Two of these struts, one each side, brace a racing quadcopter's nose to its wing tips, and each carries a stereo pair of cameras that must stay in line. Taking distances along the swept leading edge from the nose point, then in from that edge, M3 bolts join it to the nose arm at (24.5, 9.5) mm and to the cross beam at (363, 19) and (382, 14); on a line 10.1 mm in, the lenses sit at 122 and 322, each bracket having an M3 screw 15.5 mm and a 3 mm dowel 20.5 mm to either side, a stiffening channel bolts below at 152 and 292, and plastic covers screw on at 165 and 262, and at (31.5, 21.6). The edge is swept 30 degrees, a cover wall fills the first 3 mm behind it, each camera with bracket pulls 5 N in a 20 g knock, and 80 struts are needed a year.

Nearly all the holes lie on one line, so the strut is a flat strip, 13 mm wide, set 3.6 mm behind the edge to clear the cover wall. Its ends widen to reach the bolts that lie off the line.

It's routed from 3 mm 7075-T6 sheet. With 5 N at each camera and 339 mm between the end bolts, bending peaks near 0.4 N m. At a screw hole beside the inner camera that makes 27 MPa, without help from the channel. The channel supplies the stiffness between the cameras, so a thicker strip would mostly add weight.

The dowel holes are 3.1 mm, closer than the 3.2 mm screw holes, so the dowels locate the cameras and the screws only clamp. Holes for the plastic covers are 3.6 mm. A flat strip with plain holes can be turned over, so one piece serves both sides.

The part in FreeCAD (millimetres):

```python
"""Strut. The right diagonal; turned over, it is the left one.

The origin is on the craft's centreline, 193 mm behind the nose point: x to the right, y to the nose, z up from the strut's underside.
"""

import math
import FreeCAD as App
import Part
from FreeCAD import Vector

STRUT_T = 3
LOOSE_HOLE = 3.6
M3_HOLE = 3.2
DOWEL_D = 3
CORNER_R = 2
BUTT_GAP = 0.2
NOSE_Y, SWEEP = 193, 30
BEAM_Y = -10
STRUT_FRONT, STRUT_W = 3.6, 13  # measured in from the leading edge
STRUT_MID, STRUT_REAR = STRUT_FRONT + STRUT_W / 2, STRUT_FRONT + STRUT_W


def swept(along, inward):
    """A place on the right wing, measured along the leading edge from the nose and in from that edge."""
    c, s = math.cos(math.radians(SWEEP)), math.sin(math.radians(SWEEP))
    return (along * c - inward * s, NOSE_Y - along * s - inward * c)


NOSE_BOLT, NOSE_BOSS, TIP_BOLT, TIP_SCREW = (16.5, 172.5), (16.5, 158.5), (305, -5), (323.5, BEAM_Y)
STRUT_OUTLINE = [(BUTT_GAP, 188.7), swept(380, STRUT_FRONT), (336, -9), (330, -17), (298, -12), swept(347, STRUT_REAR), swept(35, STRUT_REAR), (22, 153), (BUTT_GAP, 153)]
CAMERA_FIRST = 122
BASELINE = 200
CAMERA_ALONG = (CAMERA_FIRST, CAMERA_FIRST + BASELINE)
BRIDGE_BOLT = 70
BRIDGE_ALONG = CAMERA_FIRST + BASELINE / 2
BRIDGE_BOLTS = [swept(BRIDGE_ALONG + side * BRIDGE_BOLT, STRUT_MID) for side in (-1, 1)]
BRACKET_SCREW = 15.5
BRACKET_DOWEL = 20.5
WING_BOSSES = (165, 262)


def plate(points, thickness, radius=CORNER_R):
    """A flat plate on a polygon with rounded corners."""
    corners = [Vector(x, y, 0) for x, y in points]
    solid = Part.Face(Part.makePolygon(corners + corners[:1])).extrude(Vector(0, 0, thickness))
    upright = [e for e in solid.Edges if e.BoundBox.ZLength > thickness / 2]
    return solid.makeFillet(radius, upright)


def holes(radius, places):
    """Drills that go right through the strut."""
    return [Part.makeCylinder(radius, STRUT_T + 2, Vector(x, y, -1)) for x, y in places]


def beside_cameras(reach):
    return [swept(along + side * reach, STRUT_MID) for along in CAMERA_ALONG for side in (-1, 1)]


strut = plate(STRUT_OUTLINE, STRUT_T)
drills = holes(M3_HOLE / 2, [NOSE_BOLT, TIP_BOLT, TIP_SCREW, *BRIDGE_BOLTS, *beside_cameras(BRACKET_SCREW)])
drills += holes(LOOSE_HOLE / 2, [NOSE_BOSS, *(swept(along, STRUT_MID) for along in WING_BOSSES)])
drills += holes((DOWEL_D + 0.1) / 2, beside_cameras(BRACKET_DOWEL))
strut = strut.cut(drills)

result = strut
Part.show(result)
```
